Each lift cylinder of the truck pushes the inner mast up through one lug. Datum: the cylinder rod's axis and its top face; x outboard, y forward.

The rod is Ø30 with an M12 thread in its end. The lug passes the push to a post of S355, 20 thick, at x −52 to −32 and y −47 to 57, which stands above the lug and can be cut to length.

The lug travels 1,450 mm with the mast. On the way it must clear the fixed upright, whose rear face is at y 33, and a fixed plate at x 34. The chain sheave beside it reaches out to x −59 and down to z 23.

Design for the relief pressure: 17.6 kN of push on each rod. 240 a year, indoors, painted.

The push has to go 32 mm sideways, from the rod's axis to the post's outer face. That makes 17,600 × 32 = 563 N m in the lug. A plate 56 wide and 20 thick bears it with 563,000 / (56 × 20² / 6) = 151 MPa, well under the 345 of S355 at this thickness.

So the lug is a laser-cut 20 mm plate, welded under the post, which stands on it. The push goes through by contact, and the welds hold the bending. The plate runs 6 past the post on the inboard side, to leave room for a weld there.

It ends at y 27 and x 26, which leaves 6 to the upright and 8 to the side plate. The two outboard corners are rounded at R15. A 13.5 hole for the M12 screw lets the rod find its own place.

The model, in CadQuery:

```python
"""Rod lug. x and y are the truck's, with the rod's axis at CYLINDER_AT; z = 0 is the rod's top face."""

import cadquery as cq

CYLINDER_AT = (290, 962)
POST_X = 238

lug = (
    cq.Workplane("XY")
    .moveTo(POST_X - 6, 933)
    .lineTo(316, 933)
    .lineTo(316, 989)
    .lineTo(POST_X - 6, 989)
    .close()
    .extrude(20)
    .edges("|Z and >X")
    .fillet(15)
)
lug = lug.cut(cq.Workplane("XY", origin=(0, 0, -2)).moveTo(*CYLINDER_AT).circle(13.5 / 2).extrude(122))

result = lug
```
